- This arm sits inside the gearbox of a surface grinder. It turns the swing of the speed lever into the slide of the shift fork.
- Datum: the axis of the lever's 16 mm shaft and the inner face of the shaft's boss. The shaft ends 18 mm behind that face.
- The fork's front face lies 19 mm behind the boss. Its upright slot is 10.1 mm wide and 13 mm deep, and runs from 89 to 118 mm below the axis.
- The fork slides 42 mm to each side of the axis while the shaft swings 22.4 degrees each way.
- The case floor is 128 mm below the axis.
- Load: 6.6 N m, from an estimated 40 N of hand force on a knob 166 mm out.
- It works in gear oil.
- 60 a year.

The swing and the travel fix the arm's length: 42 mm / sin 22.4° = 110 mm from the shaft to the hole at the far end. A pressed 10 mm pin in that hole runs in the fork's slot.

The arm is 17.8 mm thick, which nearly fills the 19 mm between boss and fork. It leaves 0.2 mm at the boss and 1 mm at the fork, and gives the pin a long seat. The end reaches 12 mm past the pin's centre, so it clears the case floor by about 6 mm.

A 5 mm cross hole takes a spring pin through arm and shaft. Even through the shaft's bore and this hole, 6.6 N m bends the 30 mm wide arm with only about 4 MPa, so mild steel is enough.

At 60 a year it is milled from a block. Both bores are reamed from one side in one set-up, which keeps them parallel.

The part in build123d (millimetres):

```python
"""Shift arm. The origin lies on the shaft's axis, 188 mm behind the inner face of its boss; z points forward to the boss, and y points up at mid-swing."""

from build123d import *

SHIFT_BOSS_Y = -188
SHIFT_PINS = (179, 333)
SHIFT_ARM = 110
ARM_Z = (170, -SHIFT_BOSS_Y - 0.2)
UP = (0, 0, 1)
RIGHT = (1, 0, 0)
BACK = (0, 1, 0)
CUT = Mode.SUBTRACT


def at(x, y, z, way=UP, spin=0):
    """A place whose z points along way; its x is the machine's x, or y where way lies along x."""
    return Plane((x, y, z), x_dir=BACK if way[0] else RIGHT, z_dir=way).location * Rot(0, 0, spin)


def outline(points):
    """A face through (u, v) or (u, v, corner radius)."""
    with BuildSketch() as sketch:
        with BuildLine():
            Polyline(*[p[:2] for p in points], close=True)
        make_face()
        for u, v, r in (p for p in points if len(p) == 3 and p[2]):
            fillet(sketch.vertices().sort_by_distance((u, v, 0))[0], r)
    return sketch.sketch


def rect(u0, u1, v0, v1, r=0):
    return [(u0, v0, r), (u1, v0, r), (u1, v1, r), (u0, v1, r)]


def prism(axis, start, end, shape, mode=Mode.ADD, draft=0):
    """Extrudes an outline along an axis: it is drawn in y, z for x; in x, z for y; in x, y for z. With draft it narrows toward the end."""
    plane, way = {"x": (Plane.YZ.offset(start), RIGHT), "y": (Plane.XZ.offset(-start), BACK), "z": (Plane.XY.offset(start), UP)}[axis]
    sketch = plane * (outline(shape) if isinstance(shape, list) else shape)
    if draft and sketch.face().normal_at().dot(Vector(way)) * (end - start) < 0:
        sketch = -sketch.face()
    extrude(sketch, end - start, dir=way, taper=draft, mode=mode)


def boss(axis, start, end, d, *places, mode=Mode.ADD):
    """Cylinders along an axis, at places given as for prism."""
    mid = (start + end) / 2
    with Locations([{"x": at(mid, u, v, RIGHT), "y": at(u, mid, v, BACK), "z": at(u, v, mid)}[axis] for u, v in places or [(0, 0)]]):
        Cylinder(d / 2, abs(end - start), mode=mode)


def bore(axis, start, end, d, *places):
    boss(axis, start, end, d, *places, mode=CUT)


with BuildPart() as arm:
    prism("z", *ARM_Z, rect(-15, 15, -SHIFT_ARM - 12, 15, 10))
    bore("z", *ARM_Z, 16)
    bore("z", *ARM_Z, 10, (0, -SHIFT_ARM))
    bore("x", -15, 15, 5, (0, SHIFT_PINS[0]))

result = arm.part
```
